Design the endless main track for a 100 kg robot that climbs stairs and rubble. Two per robot, 300 a year.

Datum: midway between the end wheels, at axle height. The end wheels are at x = ±301, with 40 gaps on a pitch radius of 80 mm. Their rims are 158 mm in diameter and 72 mm wide. Each gap is 6.8 mm wide at the rim and 4 mm deep, with 20 degree flanks. Road wheels of 66 mm stand at x = 0 and ±125, z = -60, and rollers of 46 mm at x = ±110, z = 67. All wheels have a central groove 13 mm wide, 10.5 mm deep in the end wheels.

The rollers can take up 10 mm of length. Peak drive torque is 60 N m at one end wheel. The track must stay on when the robot turns on the spot. Mud, water and oil are normal.

At 80 mm radius, 60 N m is a pull of 750 N. Rubber alone would stretch and lose pitch, so the track is cured onto a bought endless aramid ply, 76 mm wide and 2 mm thick. The ply lies on the rims and carries the pull. Chloroprene stands weather and oil.

The path takes 136 teeth of 12.57 mm pitch, 1,709 mm in all. Each tooth is 5.8 mm at the foot and 2.5 mm high, with about 0.5 mm free on each side in the gap. Some 18 teeth share the pull, about 42 N each.

Against derailing, 68 tapered horns, 12 mm wide at the root and 10 mm high, run in the grooves. Outside are 72 cleats, 3.5 mm high.

The track is 84 mm wide, so 4 mm of rubber covers each edge of the ply. It is moulded in the outline it runs in, in a mould parted through the horns.

The part in FreeCAD (millimetres):

```python
"""Main track, drawn on its side: the brief's z is y here, and z runs across the track from its middle."""

import math
import FreeCAD as App
import Part
from FreeCAD import Vector

AXLE_X = 301  # half the wheelbase, for a whole number of teeth along the main track
TRACK_MODULE = 4  # of the teeth inside the tracks: 12.57 mm pitch
ROOT_TEETH = 40
ROOT_R = ROOT_TEETH * TRACK_MODULE / 2
MAIN_TEETH = 136
MAIN_CLEATS = 72
MAIN_W = 84
CORD, CORD_COVER = 1, 4  # half the thickness of the ply of aramid cords that lies on the wheels' rims; rubber beside it
BACK = 5  # rubber between the rims and the cleats
TOOTH, TOOTH_UPRIGHT = (5.8, 4.3, 2.5), 0.4  # foot, top, height; they stand square on the cords
CLEAT = (7, 4.5, 3.5)  # foot, top, height
GUIDE_W = 12
HORN_L, HORN_H, HORN_TAPER = 16, 10, 8  # one on every two teeth; it stands 7.5 past the road wheels' treads
ROAD_X, ROAD_Z, ROAD_D = (-125, 0, 125), -60, 66
ROLLER_X, ROLLER_Z, ROLLER_D = (-110, 110), 67, 46


def polar(radius, angle, centre=(0, 0)):
    return (centre[0] + radius * math.cos(math.radians(angle)), centre[1] + radius * math.sin(math.radians(angle)))


def at(x=0, y=0, turn=0):
    return App.Placement(Vector(x, y, 0), App.Rotation(Vector(0, 0, 1), turn))


def taut(circles):
    """The arcs of a band drawn taut round circles (x, y, r), anticlockwise: centre, radius, first angle, sweep."""
    leaves = []
    for (x0, y0, r0), (x1, y1, r1) in zip(circles, circles[1:] + circles[:1]):
        leaves.append(math.degrees(math.atan2(y1 - y0, x1 - x0) - math.acos((r0 - r1) / math.hypot(x1 - x0, y1 - y0))))
    return [((x, y), r, leaves[i - 1], round(leaves[i] - leaves[i - 1], 9) % 360) for i, (x, y, r) in enumerate(circles)]


def wrap(circles, grow=0):
    """The face inside that band."""
    arcs = taut([(x, y, r + grow) for x, y, r in circles])
    edges = []
    for (centre, r, first, sweep), following in zip(arcs, arcs[1:] + arcs[:1]):
        if sweep:
            edges.append(Part.makeCircle(r, Vector(*centre, 0), Vector(0, 0, 1), first, first + sweep))
        start = polar(r, first + sweep, centre)
        end = polar(following[1], following[2], following[0])
        edges.append(Part.LineSegment(Vector(*start, 0), Vector(*end, 0)).toShape())
    return Part.Face(Part.Wire(edges))


def stations(circles, count, angle, ahead=0):
    """Even places along that band, their x pointing outward; the first lies `ahead` past `angle` on the first circle."""
    arcs, runs = taut(circles), []
    for (centre, r, first, sweep), following in zip(arcs, arcs[1:] + arcs[:1]):
        runs.append((r * math.radians(sweep), math.dist(polar(r, first + sweep, centre), polar(following[1], following[2], following[0]))))
    length = sum(map(sum, runs))
    start = arcs[0][1] * math.radians((angle - arcs[0][2]) % 360) + ahead
    places = []
    for i in range(count):
        left = (start + i * length / count) % length
        for (centre, r, first, sweep), (bent, straight) in zip(arcs, runs):
            if left <= bent + straight:
                places.append(at(*centre, first + math.degrees(min(left, bent) / r)) * at(r, max(0, left - bent)))
                break
            left -= bent + straight
    return places


ROAD_R, ROLLER_R = (d / 2 + TOOTH[2] + CORD for d in (ROAD_D, ROLLER_D))  # to the cords
MAIN_PATH = [(ROAD_X[0], ROAD_Z, ROAD_R), (ROAD_X[-1], ROAD_Z, ROAD_R), (AXLE_X, 0, ROOT_R),
             (ROLLER_X[1], ROLLER_Z, ROLLER_R), (ROLLER_X[0], ROLLER_Z, ROLLER_R), (-AXLE_X, 0, ROOT_R)]


def make_sleeve(path, outer, inner, width):
    """An endless band between two offsets from the path, centred on z = 0."""
    face = wrap(path, outer).cut(wrap(path, inner)).Faces[0]
    return face.translated(Vector(0, 0, -width / 2)).extrude(Vector(0, 0, width))


def make_cord_ply():
    """An endless sleeve of rubbered aramid cords. It is stretched over the mould's core, and the track is cured onto it."""
    return make_sleeve(MAIN_PATH, CORD, -CORD, MAIN_W - 2 * CORD_COVER)


def make_bar(flank):
    """A tooth or cleat across the whole track, from one flank of its symmetrical section."""
    points = [Vector(x, y, -MAIN_W / 2) for x, y in flank + [(x, -y) for x, y in reversed(flank)]]
    return Part.Face(Part.makePolygon(points + points[:1])).extrude(Vector(0, 0, MAIN_W))


def make_horn():
    height = CORD + HORN_H
    inset = height * math.tan(math.radians(HORN_TAPER))
    wires = []
    for x, y, z in ((0, HORN_L / 2, GUIDE_W / 2), (-height, HORN_L / 2 - inset, GUIDE_W / 2 - inset)):
        wires.append(Part.makePolygon([Vector(x, -y, -z), Vector(x, y, -z), Vector(x, y, z), Vector(x, -y, z), Vector(x, -y, -z)]))
    return Part.makeLoft(wires, True, True)


def placed(shape, places):
    return [shape.transformed(place.toMatrix()) for place in places]


foot, top, height = TOOTH
tooth = make_bar([(0, foot / 2), (-CORD - TOOTH_UPRIGHT, foot / 2), (-CORD - height, top / 2)])
foot, top, height = CLEAT
cleat = make_bar([(BACK - CORD + height, top / 2), (BACK - CORD - height / 2, foot / 2 + (foot - top) / 4)])
horn = make_horn()

first = ROAD_X[-1]
track = make_sleeve(MAIN_PATH, BACK - CORD, -CORD, MAIN_W)
track = track.multiFuse(
    placed(tooth, stations(MAIN_PATH, MAIN_TEETH, -90, first + math.pi * TRACK_MODULE / 2))
    + placed(cleat, stations(MAIN_PATH, MAIN_CLEATS, -90, first))
    + placed(horn, stations(MAIN_PATH, MAIN_TEETH // 2, -90, first))
)
track = track.cut(make_cord_ply()).removeSplitter()

result = track
Part.show(result)
```
